In the analyzer's sampler, a sprung foot presses on each blood tube while a probe works through it. Needed: the rod that guides the foot's spring and limits how far the foot can drop when no tube is there.

Heights are from the foot's top face. The foot is 10 mm thick, of plastic, with an M4 threaded hole right through it for this rod. A coil spring of 9.6 mm inside diameter stands on the foot round the rod. It is 52 mm long when the foot is raised. Its upper end pushes on the roof of a fixed brass cup. The roof is 8 mm thick, and the rod slides through its 5.1 mm hole.

The foot may drop 35 mm and no further. The spring pushes with 41 N when raised and 25 N at the end of the drop. Wash water may drip on the rod. We build 1,000 analyzers a year.

A slender round part with a thread and grooves is a lathe job. I choose 303 stainless, which cuts cleanly and doesn't rust under drips.

The rod is 5 mm in diameter: 0.1 mm of play in the brass roof, and ample room inside the spring. At its foot it steps down to an M4 end 8 mm long, so the shoulder seats on the foot's top face and sets the height. A relief 3 mm in diameter behind the thread lets that shoulder seat fully.

A groove for a 4 mm E-clip starts at 52 + 8 + 35 = 95 mm. After a 35 mm drop the clip lands on the cup's roof and stops the foot. The spring's 25 N then gives only 25 / 7.1 = 3.5 MPa in the relief, the weakest section. The rod ends 3 mm above the start of the groove, with a chamfer that leads it through the cup.

CAD program (OpenSCAD, mm):

```openscad
// Spring rod.

$fn = 96;

HOLD_DOWN_SOLE = -13;
HOLD_DOWN_T = 10;
HOLD_DOWN_STROKE = 35;
HOLD_DOWN_TOP = HOLD_DOWN_SOLE + HOLD_DOWN_T;
STEM_D = 5;
CUP_ROOF = 8;
HOLD_SPRING_FITTED = 52;
CUP_TOP = HOLD_DOWN_TOP + HOLD_SPRING_FITTED + CUP_ROOF;

STEM_THREAD = [4, 0.7];
STEM_IN = 8;
STEM_RELIEF = [-1.6, 0, 1.5];
CLIP_GROOVE = [0.75, 2];  // the groove takes a DIN 6799 E-clip: width, radius
STEM_OVER = 3;

clip = CUP_TOP + HOLD_DOWN_STROKE - HOLD_DOWN_TOP;  // stops the hold-down where it meets no tube

// A groove round z, in the (radius, z) profile.
module groove(z0, z1, radius) {
    translate([radius, z0])
        square([3 * radius, z1 - z0]);
}

module stem_profile(clip) {
    thread = STEM_THREAD[0] / 2;
    top = clip + STEM_OVER;
    polygon([
        [0, -STEM_IN],
        [thread - 0.5, -STEM_IN],
        [thread, 0.5 - STEM_IN],
        [thread, 0],
        [STEM_D / 2, 0],
        [STEM_D / 2, top - 0.5],
        [STEM_D / 2 - 0.5, top],
        [0, top]
    ]);
}

rotate_extrude()
    difference() {
        stem_profile(clip);
        groove(STEM_RELIEF[0], STEM_RELIEF[1], STEM_RELIEF[2]);
        groove(clip, clip + CLIP_GROOVE[0], CLIP_GROOVE[1]);
    }
```
